- Closes the end of a dolly's axle beam and holds a wheel's stub axle in line with it.
- The beam is square tube, 38 mm outside and 33 mm inside, with outer corners of 5 mm radius.
- The stub is 27 mm in diameter where it passes through, on the beam's centreline. It is welded to this part before both go onto the beam.
- A washer of 44 mm outside diameter runs against the outer face, which must stay flat and free of weld.
- The stub's inner end rests on a pad 58 mm inboard. With 1.48 kN on the wheel, 50 mm outboard, this part passes about 2.8 kN up and down into the beam, and must take 1.5 times that.
- Rain and road dirt. 8,000 needed yearly.

A flat plate lapped over the tube's end doesn't have to fit a bore with a weld seam in it. I make it 35.5 mm square, so it covers the 33 mm bore by 1.25 mm on each side and leaves a ledge of the same width on the beam for a corner weld. Its 4 mm corners stay inside the beam's rounded ones.

The hole is 27.4 mm, which gives the stub 0.2 mm all round; a jig sets the alignment. The stub is welded from behind, toward the four corners, where the square bore leaves the most room for a bead. The washer's side stays flat.

At 3 mm thick the hole's edge carries the proof load at 4,200 / (27 × 3) = 52 MPa, so S235 is enough. At 8,000 a year the plate is blanked, tumbled to take off the burrs, and coated after welding.

CAD program (CadQuery, mm):

```python
"""Stub plate. Welded to the stub from behind, toward its four corners, and then onto the beam's end in a jig that holds both stubs in line."""

import cadquery as cq

FRAME_TUBE = (38, 38, 2.5)
FRAME = FRAME_TUBE[0]
FRAME_END = FRAME - FRAME_TUBE[2]
END_T = 3
END_R = 4
STUB_TUBE_D = FRAME - 2 * (FRAME_TUBE[2] + END_T)
STUB_PLATE_HOLE = STUB_TUBE_D + 0.4


def square_plate(size):
    return (
        cq.Workplane("XY")
        .rect(size, size)
        .extrude(END_T)
        .edges("|Z")
        .fillet(END_R)
    )


result = (
    square_plate(FRAME_END)
    .faces(">Z")
    .workplane(origin=(0, 0, 0))
    .hole(STUB_PLATE_HOLE)
)
```
